Twelve amber display tiles form a ring round the robot's head and show running text. Cover them with something that lets the text through, hides the tiles when they are off and keeps fingers out. 20 a year.

Sizes are from the head's axis and the floor. The tiles are 60 high, centred at 1,167; their corners reach out to a radius of 238. Below lies a flat ring at height 1,134, between radii 274 and 316. Screw heads stand on it out to a radius of 300.

On top a dome comes down with its edge at 1,204, outside radius 251. It is drawn down by three screws inside. Three of its sleeves hang down to 1,201 and reach out to a radius of 234. The part is seen from all sides, so no screws or joints in view.

One ring without joints, curved and see-through: I vacuum form it from smoked acrylic. The smoke hides dark tiles and lets the amber light out.

The dome can clamp it, so it gets no holes at all. Screw holes are where acrylic tends to crack, and a ring this large has to be free to grow with warmth.

The wall is 2.5 mm. It stands on the lower ring at a radius of 305, just outside the screw heads, and leans inward to 253 at the top. That slope lets it off the tool and leads the line of the body up to the dome. It is slightly bowed, not a plain cone.

At the top it turns inward to a flat rim, on which the dome's edge rests. The rim's bore has a radius of 234.5, so the dome's sleeves pass with 0.5 mm to spare. Its underside stays 4.5 mm above the tiles.

The model, in build123d:

```python
"""Ticker window."""

import math
from build123d import *

RIM_Z = 1134
TICKER_Z, TICKER_WALL, TICKER_BORE = 1204, 2.5, 234.5
TICKER = [(305, RIM_Z), (281, 1171), (253, TICKER_Z)]           # radius and height of the smoked band
CUT = Mode.SUBTRACT


def cut_holes(table, depth=60):
    """Through holes in the part being built, from {diameter: places}."""
    for d, places in table.items():
        with Locations(*places):
            Cylinder(d / 2, depth, mode=CUT)


def rounded(corners):
    """A face from corners (x, y, radius)."""
    points, edges, ends = [Vector(c[0], c[1]) for c in corners], [], []
    for k, p in enumerate(points):
        r = corners[k][2] if len(corners[k]) > 2 else 0
        a, b = (points[k - 1] - p).normalized(), (points[(k + 1) % len(points)] - p).normalized()
        half = math.radians(a.get_angle(b)) / 2
        ends.append((p + a * (r / math.tan(half)), p + (a + b).normalized() * (r / math.sin(half) - r), p + b * (r / math.tan(half))) if r else (p,))
    for k, end in enumerate(ends):
        if (end[0] - ends[k - 1][-1]).length > 1e-6:
            edges.append(Edge.make_line(ends[k - 1][-1], end[0]))
        if len(end) > 1:
            edges.append(Edge.make_three_point_arc(*end))
    face = Face(Wire(edges))
    return face if face.normal_at().Z > 0 else -face


def shifted(line, by):
    """An open line of corners (x, y, radius), moved to its right."""
    points, out = [Vector(c[0], c[1]) for c in line], []
    normals = [(b - a).normalized().cross(Vector(0, 0, 1)) for a, b in zip(points, points[1:])]
    for k, p in enumerate(points):
        m, n = normals[max(k - 1, 0)], normals[min(k, len(normals) - 1)]
        q = p + (m + n) * (by / (1 + m.dot(n)))
        out.append((q.X, q.Y, line[k][2] and line[k][2] + math.copysign(1, m.cross(n).Z) * by))
    return out


def turned(corners):
    """A solid of revolution about z from corners (radius, height, corner radius)."""
    with BuildPart() as body:
        with BuildSketch(Plane.XZ):
            add(rounded(corners))
        revolve(axis=Axis.Z)
    return body.part


def crown(line, inset=0):
    """The round body under a line that runs from the axis outward and down; with inset, the room inside its wall."""
    line = shifted(line, inset)
    return turned([*line, (0, line[-1][1])])


def ticker_body(inset=0):
    low, mid, top = (Vector(p) for p in TICKER)
    knee = mid * 2 - (low + top) / 2
    foot = low + (low - knee) * 0.6
    return crown([(0, top.Y, 0), (top.X, top.Y, 8), (knee.X, knee.Y, 200), (foot.X, foot.Y, 0)], inset)


with BuildPart() as window:
    add(ticker_body())
    add(ticker_body(TICKER_WALL), mode=CUT)
    split(bisect_by=Plane.XY.offset(RIM_Z))
    cut_holes({2 * TICKER_BORE: [(0, 0, TICKER_Z)]})

result = window.part
```
